- Sweeps dirt from walls and corners toward a floor robot's mouth, at 140 rpm and up to 0.04 N m in normal use.
- Datum: the brush's axis, heights above the floor.
- It joins a rigid ABS hub to three nylon tufts at 120°.
- Hub: 12 mm across, from 8 to 15.3 mm up, with three lugs out to radius 8.3 between 10 and 13 mm.
- Tuft roots: about 1.6 × 1.2 mm, starting at radius 39.5 and 6 mm up, and falling to 4.2 mm up at radius 44.5. The tips sweep the floor at radius 76.
- Above is a conical dish in the robot's underside: 17 mm up out to radius 30, falling to 10 mm at radius 42.
- The brush reaches past the robot's rim, a bumper 33 mm from the brush's axis at its nearest, so walls and sills must push it aside with about 1 N and no damage.
- A wearing part, wet at times; 120,000 a year with the robots.

Stiff arms would hold the robot off a wall or snap at a sill, so everything between hub and tufts is soft. I mould TPU over the hub and all three tufts in one shot, which also does away with any clamp or glue.

Each arm is 3.8 mm wide and 3.2 mm thick. A wall at the rim must fold its end in from radius 43.8 to 33, by 11 mm. Over its free 31 mm, with a modulus of about 20 MPa, the arm buckles sideways at roughly π² × 20 × 14.6/(4 × 31²) = 0.75 N, and folding it in that far adds about a fifth, which makes 0.9 N.

The arms slope from 12.5 mm up at the collar to about 4.5 mm at the tip. This follows the dish with about 3 mm of air or more above, and brings the tufts down to the floor. They end at radius 43.8, with over 4 mm of each tuft's root shut in the rubber.

The collar, 26 mm across at its widest, wraps the hub and its lugs, so torque doesn't rest on the bond alone. Its top stays 1.7 mm under the dish.

The model, in CadQuery:

```python
"""Side brush. Three soft arms, moulded over the hub and the tufts; under 1 N folds an arm back behind the bumper."""

import math
import cadquery as cq

RIM = 22
BRUSH_R = 76
BRUSH_ARM = [(10, 12.5), (26, 11), (36, 7.3), (44.5, 4.2)]  # radius, height


def turn(body, angle):
    return body.rotate((0, 0, 0), (0, 0, 1), angle)


def band(path, t, r):
    """The outline of a strip of thickness t along a centre line, with bends of inner radius r."""
    angles = [math.atan2(b[1] - a[1], b[0] - a[0]) for a, b in zip(path, path[1:])]
    radius = r + t / 2

    # centre line as (x, y, heading): the start, three points on each bend, the end
    line = [(*path[0], angles[0])]
    for (x, y), a, b in zip(path[1:-1], angles, angles[1:]):
        half, mid = (b - a) / 2, (a + b) / 2
        run = radius * math.tan(abs(half))
        bow = math.copysign(radius * (1 / math.cos(half) - 1), half)
        line += [
            (x - run * math.cos(a), y - run * math.sin(a), a),
            (x - bow * math.sin(mid), y + bow * math.cos(mid), mid),
            (x + run * math.cos(b), y + run * math.sin(b), b),
        ]
    line.append((*path[-1], angles[-1]))

    upper = [(x - t / 2 * math.sin(a), y + t / 2 * math.cos(a)) for x, y, a in line]
    lower = [(x + t / 2 * math.sin(a), y - t / 2 * math.cos(a)) for x, y, a in reversed(line)]
    return upper, lower


def turned(profile):
    """A profile (radius, height) revolved about an upright axis."""
    return turn(cq.Workplane("XZ").polyline(profile).close().revolve(360, (0, 0, 0), (0, 1, 0)), 7)


def make_tuft():
    """A bundle of nylon bristles that bends onto the floor and fans out."""
    (r0, z0), (r1, z1) = BRUSH_ARM[-2:]
    root = r1 - 5
    stations = [
        (root, z1 + (z0 - z1) * 5 / (r1 - r0), 1.6, 1.2),
        (r1, z1, 1.8, 1.3),
        (r1 + 9, 1.5, 3, 1.5),
        (r1 + 19, 0.7, 5, 1.4),
        (BRUSH_R - 0.3, 0.65, 8, 1.3),
    ]
    wires = [cq.Workplane("YZ", origin=(r, 0, z)).rect(w, h).val() for r, z, w, h in stations]
    return cq.Workplane(obj=cq.Solid.makeLoft(wires, True))


def make_arm():
    upper, lower = band(BRUSH_ARM, 3.2, 15)
    outline = cq.Workplane("XZ", origin=(0, 1.9, 0)).moveTo(*upper[0])
    for flank in (upper, lower):
        if flank is lower:
            outline = outline.lineTo(*flank[0])
        for k in range(1, len(flank) - 1, 3):
            outline = outline.lineTo(*flank[k]).threePointArc(flank[k + 1], flank[k + 2])
        outline = outline.lineTo(*flank[-1])
    reach = turn(cq.Workplane("XY").circle(BRUSH_ARM[-1][0] - 0.7).extrude(RIM), 90)
    return outline.close().extrude(3.8).intersect(reach)


def brush_hub_body():
    """The hub's outside, with three lugs that key it in the rubber."""
    hub = turned([(0, 8), (5.8, 8), (6, 13), (5.9, 15.3), (0, 15.3)])
    lug = cq.Workplane("XY").box(4, 3, 3).translate((6.3, 0, 11.5))
    for k in range(3):
        hub = hub.union(turn(lug, 60 + 120 * k))
    return hub


def side_brush_body():
    body = turned([(0, 8), (8, 8), (12.5, 10), (13, 12), (12.8, 15.3), (0, 15.3)])
    arm = make_arm()
    for k in range(3):
        body = body.union(turn(arm, 120 * k))
    return body.cut(brush_hub_body())


result = side_brush_body()
tuft = make_tuft()
for k in range(3):
    result = result.cut(turn(tuft, 120 * k))
```
